Two small cameras look out of the front of a robot's mast, one straight ahead and one down at the floor. This part holds both at their angles. Datum: the middle between two studs on the mast's steel wall; y ahead of the wall, z up.

- Studs: M4, 9 mm proud of the wall, at x ±23.5; locking nuts 5 mm high
- Cameras: 30 × 30 × 20 mm, 35 g each, with a lens 14 mm long; four M3 threads in the back on a 20 mm square; a socket in the middle of the back, 8 × 6 mm and 3 proud
- Upper lens tip at y 61, z 16, looking level
- Lower lens tip at y 61, z −51, looking 15° down
- The wall is the web of a channel 84 mm wide inside; leads come up along it
- Indoors, with the jolts of a driving robot
- 300 a year

Two seats at different angles, hollow behind, would take several set-ups to mill. At 300 a year I print the part in PA12 powder, which needs neither tool nor supports.

From each lens tip I go back 34 mm, for lens and body, to find the seat. The upper seat stands upright 27 mm ahead of the wall, and the lower one leans by 15°. Both are plates 3 mm thick and 34 wide, joined by 3 mm side walls. Each has four 3.4 mm holes for the camera's screws and a 12 mm hole for its plug.

The body is open at the back, top and bottom. The screws go in from behind on the bench, and the leads pass through once the part is on the wall.

Two ears reach out to the studs. They are 3.5 mm thick, which leaves 5.5 mm of stud for the 5 mm nut. At 59 mm across, they fit well inside the channel.

The model, in build123d:

```python
"""Camera mount, drawn in the robot's axes: ahead is -y, z is up, and the brief's datum lies at (0, -201, 435)."""

import math
from build123d import *

def grid(x, y, centre=(0, 0)):
    """The four corners of a rectangle of holes."""
    return [(centre[0] + sx * x / 2, centre[1] + sy * y / 2) for sy in (-1, 1) for sx in (-1, 1)]


WALL = 3  # of the mast's cover, which lies behind the steel wall
MAST_BACK = -195
LENS_Z = (451, 384)
STEEL = 3
CLEAR = {3: 3.4, 4: 4.5, 5: 5.5, 6: 6.6, 8: 9}  # clearance holes, ISO 273 medium
SPINE_Y = MAST_BACK - WALL
SPINE_IN = SPINE_Y - STEEL
CAMERA, CAMERA_LENS, CAMERA_HOLES, CAMERA_TIP_Y, CAMERA_DIP = (30, 30, 20), (16, 14), grid(20, 20), -262, (0, 15)
CAMERA_MOUNT_HALF, CAMERA_MOUNT_EAR, CAMERA_MOUNT_SCREWS = 17, 3.5, [(23.5, 435), (-23.5, 435)]
CUT = Mode.SUBTRACT


def span(x0, x1, y0, y1, z0, z1):
    """A box between two corners."""
    return Solid.make_box(abs(x1 - x0), abs(y1 - y0), abs(z1 - z0), Plane((min(x0, x1), min(y0, y1), min(z0, z1))))


def across(y):
    """The plane at y with x across and z up; it faces the front."""
    return Plane((0, y, 0), x_dir=(1, 0, 0), z_dir=(0, -1, 0))


def along(x):
    """The plane at x with y across and z up; it faces +x."""
    return Plane.YZ.offset(x)


def outline(points, radius=0):
    """A face inside these corners, which are rounded by one radius or by a third number of their own."""
    with BuildSketch() as sketch:
        with BuildLine():
            Polyline(*[p[:2] for p in points], close=True)
        make_face()
        for p in points:
            if r := p[2] if len(p) > 2 else radius:
                fillet(sketch.vertices().sort_by_distance((*p[:2], 0))[0], r)
    face = sketch.face()
    return face if face.normal_at().Z > 0 else -face


def prism(plane, face, depth):
    """A face laid on a plane and drawn along its normal."""
    return Solid.extrude(plane * face, plane.z_dir * depth)


def bores(places, way, d, depth):
    """Round holes that start at these places."""
    return [Solid.make_cylinder(d / 2, depth, Plane(p, z_dir=way)) for p in places]


def drill(plane, spots, d, depth):
    """Round holes from a plane along its normal, to be cut."""
    return bores([plane.from_local_coords(Vector(x, y)) for x, y in spots], plane.z_dir, d, depth)


def camera_place(k):
    """The middle of a camera's back; it looks along z."""
    dip, length = math.radians(CAMERA_DIP[k]), CAMERA[2] + CAMERA_LENS[1]
    way = Vector(0, -math.cos(dip), -math.sin(dip))
    return Plane(Vector(0, CAMERA_TIP_Y, LENS_Z[k]) - way * length, x_dir=(1, 0, 0), z_dir=way)


def side_view(behind):
    seats = [camera_place(k).from_local_coords(Vector(0, up, -behind)) for k in (0, 1) for up in (18, -18)]
    return outline([(SPINE_IN + behind, seats[0].Z), *((p.Y, p.Z) for p in seats), (SPINE_IN + behind, seats[-1].Z)])
with BuildPart() as mount:
    add(prism(along(-CAMERA_MOUNT_HALF), side_view(0), 2 * CAMERA_MOUNT_HALF))
    x, z = CAMERA_MOUNT_SCREWS[0]
    add(span(-x - 6, x + 6, SPINE_IN - CAMERA_MOUNT_EAR, SPINE_IN, z - 9, z + 9))
    add(prism(along(3 - CAMERA_MOUNT_HALF), outline([(SPINE_Y, 360), (SPINE_Y, 480), *((p.Y, p.Z) for p in (camera_place(k).from_local_coords(Vector(0, up, -3)) for k, up in ((0, 29), (0, -18), (1, 18), (1, -30))))]), 2 * CAMERA_MOUNT_HALF - 6), mode=CUT)
    add(drill(across(SPINE_IN), CAMERA_MOUNT_SCREWS, CLEAR[4], CAMERA_MOUNT_EAR), mode=CUT)
    for k in (0, 1):
        add(drill(camera_place(k).offset(-4), CAMERA_HOLES, CLEAR[3], 5) + drill(camera_place(k).offset(-4), [(0, 0)], 12, 5), mode=CUT)

result = mount.part
```
